A toy robot's wheel must let go of its gearbox when a child forces it. This part joins the two. Dimensions are in mm along the axle from the end of the gearbox's bush, outward.
- Shaft: 6.6 across with flats 5 apart, from 0.2 to 5; a hole in its end takes a 2.2 screw with a 7 mm flange.
- Gearbox: bush 10 across, case face at -3, boss to -0.3 at radius 15.6.
- Wheel: a ring from 0 to 5.7, inside radius 18.4, with 24 notches 0.73 deep. Their flanks lie 30° to the tangent, and their floors are 0.5 wide. Its web, from 6.4 to 8.2, has a 5.2 bore.
- Drive 0.14 N m either way; slip between 0.17 and 0.3 N m, again and again, without wear that matters.
- Wheel load 56 N, in the plane at 3.
- Nothing may stay strained at rest.
- 40,000 a year.

Acetal springs well and slides dry on the wheel, so one injection moulding can be hub, spring and bearing together.

Three spokes each carry two arms, one each way round, which makes the slip alike in both directions. Each of the six arms ends in a nose that rests unstrained in a notch and must bend 0.7 mm to leave it. The arms are 1.05 mm thick, 5.3 mm wide and about 11.3 mm long. The strain is 1.5 x 1.05 x 0.7 / 11.3² = 0.9%, and each nose presses with about 2 N. With 30° flanks and friction that gives roughly 0.2 N m, to be tested.

The hub, 10.2 across, takes up the wheel's load after about 0.13 mm of give, so the arms carry little of it. The wheel's web turns on a 5 mm stub, 0.2 mm longer than the web is thick, so the screw can be tight while the wheel slips.

Lands at the spokes' ends, close to the ring at radius 18.25, could carry the load too, but the clutch would slip too late under a leaning child: with a friction of 0.2 they add up to 0.2 x 56 x 18.25 = 204 N mm, which makes about 0.4 N m where 0.3 is allowed. On the hub friction adds only 0.2 x 56 x 5.1 = 57 N mm, for about 0.26 N m in all. So the lands stand back at radius 18.0, 0.4 mm clear of the ring.

For this the wheel's designer is asked for a sleeve on the web, 10.4 inside and 13.4 outside, that reaches in to 2.8. The wheel as briefed has none, and its load would hang on the stub, 4.3 mm outside the load's plane, and tilt the wheel; so this part isn't made before the sleeve is settled. To make room for the sleeve the spokes end at 2.6 within radius 7. They are 2.4 mm high and 2.6 mm wide there, and a third of the noses' 0.2 N m bends them with at most 67 / 2.7 = 25 MPa; acetal yields at about 65.

The part in CadQuery (millimetres):

```python
"""Wheel clutch. Sits on the flats and carries the wheel, which it drives by its six noses. z points outward along the axle; the gearbox's bush ends at z = 22."""

import math
import cadquery as cq

DRAFT = 0.55
PLAY = 0.2  # between mouldings
SMALL = dict(boss=5, pilot=1.75, pilot_pc=1.9, clear=2.4)  # for 2.2 thread-forming screws; polycarbonate cracks round a tighter pilot
BUSH_TOP = 22
JOURNAL_D = 6.8
FLATS = 5
AXLE_END = 27
WHEEL_CLUTCH = dict(radius=18.4, spokes=3, notches=24, nose=45, lift=0.7, thick=1.05)
FLANK = 30
NOSE_WIDE = 3
NOSE_TIP = 0.5
ARM_GAP, LAND_ANGLE, LAND_PLAY, SPOKE = 0.9, 7, 0.4, 2.6  # the lands stay clear of the ring: their friction would delay the slip
WHEEL_WEB_Z, WHEEL_SEAT_D, WHEEL_SEAT_Z = 27.7, 5, (28.3, 30.3)  # a wheel runs on its clutch's stub and hub
SLEEVE_ROOM_D, SLEEVE_ROOM_Z = 14, 24.6  # for the wheel's sleeve, 10.4 inside and 13.4 outside, which reaches in to 24.8


def lean(height, draft=DRAFT):
    return abs(height) * math.tan(math.radians(draft))


def polar(radius, bearing):
    return radius * math.cos(math.radians(bearing)), radius * math.sin(math.radians(bearing))


def turned(*points):
    """A body of revolution about z through points (r, z)."""
    return cq.Workplane("YZ").polyline(points).close().revolve(360, (0, 0, 0), (0, 1, 0))


def peg(d, root, tip, draft=DRAFT):
    """A round boss or core pin, d across at its root, with draft toward its tip."""
    return turned((0, root), (d / 2, root), (d / 2 - lean(tip - root, draft), tip), (0, tip))


def pin(d, z0, z1):
    return peg(d, z0, z1, 0)


def drawn(points, root, tip, draft=DRAFT):
    """A convex outline, counterclockwise, extruded from the height root up to the height tip, with draft."""
    return cq.Workplane("XY", origin=(0, 0, root)).polyline(points).close().extrude(tip - root, taper=draft)


def wedge(apex, bearing, reach, root, top):
    """A sector about +x from a point on the x axis, its sides at the bearing to each side."""
    x, y = polar(reach, bearing)
    return drawn([(apex, 0), (apex + x, -y), (apex + x, y)], root, top)


def anchor(clutch, hub, root, top):
    """One spoke along +x, with a land that stands clear of the ring, and to each side a spring arm that ends in a nose."""
    tip, land, outer = clutch["radius"] + clutch["lift"], clutch["radius"] - LAND_PLAY, clutch["radius"] - ARM_GAP
    inner, foot, half = outer - clutch["thick"], tip - lean((NOSE_WIDE - NOSE_TIP) / 2, FLANK), NOSE_WIDE / 2
    middle = (inner + outer) / 2  # spoke, land and noses are rooted inside the arms
    slope, reach = lean(top - root), 2 * clutch["radius"]

    # spring arms, cut off flush with the far sides of the noses
    arms = turned((inner, root), (outer, root), (outer - slope, top), (inner + slope, top)).intersect(
        wedge(-half / math.sin(math.radians(clutch["nose"])), clutch["nose"], reach, root, top)
    )

    # land
    arms = arms.union(
        turned((middle, root), (land, root), (land - slope, top), (middle, top)).intersect(
            wedge(0, LAND_ANGLE, reach, root, top)
        )
    )

    # spoke
    arms = arms.union(
        drawn([(hub, -SPOKE / 2), (middle, -SPOKE / 2), (middle, SPOKE / 2), (hub, SPOKE / 2)], root, top)
    )

    # noses
    nose = drawn(
        [(middle, -half), (foot, -half), (tip, -NOSE_TIP / 2), (tip, NOSE_TIP / 2), (foot, half), (middle, half)],
        root,
        top,
    )
    for bearing in (-clutch["nose"], clutch["nose"]):
        arms = arms.union(nose.rotate((0, 0, 0), (0, 0, 1), bearing))
    return arms


def hub():
    """The socket that sits on the shaft's flats. The wheel's sleeve runs on its outside, which tapers outward like the spokes."""
    d, across = JOURNAL_D - 0.1, FLATS + 0.1
    x, y = (d + 1) / 2, across / 2
    shaft = peg(d, BUSH_TOP, AXLE_END).intersect(
        drawn([(-x, -y), (x, -y), (x, y), (-x, y)], BUSH_TOP, AXLE_END)
    )
    socket = peg(JOURNAL_D + 3.4, BUSH_TOP + PLAY, WHEEL_SEAT_Z[0]).cut(shaft)
    mouth = socket.faces("<Z").val().innerWires()[0]
    return socket.newObject(mouth.Edges()).chamfer(0.3)


shoulder, end = WHEEL_SEAT_Z
clutch = hub().union(peg(WHEEL_SEAT_D, shoulder, end))
spoke = anchor(WHEEL_CLUTCH, JOURNAL_D / 2 + 1, BUSH_TOP + PLAY, WHEEL_WEB_Z - PLAY).cut(
    pin(SLEEVE_ROOM_D, SLEEVE_ROOM_Z, WHEEL_WEB_Z)
)
for i in range(WHEEL_CLUTCH["spokes"]):
    clutch = clutch.union(spoke.rotate((0, 0, 0), (0, 0, 1), i * 360 / WHEEL_CLUTCH["spokes"]))

result = clutch.cut(pin(SMALL["clear"], AXLE_END, end))
```
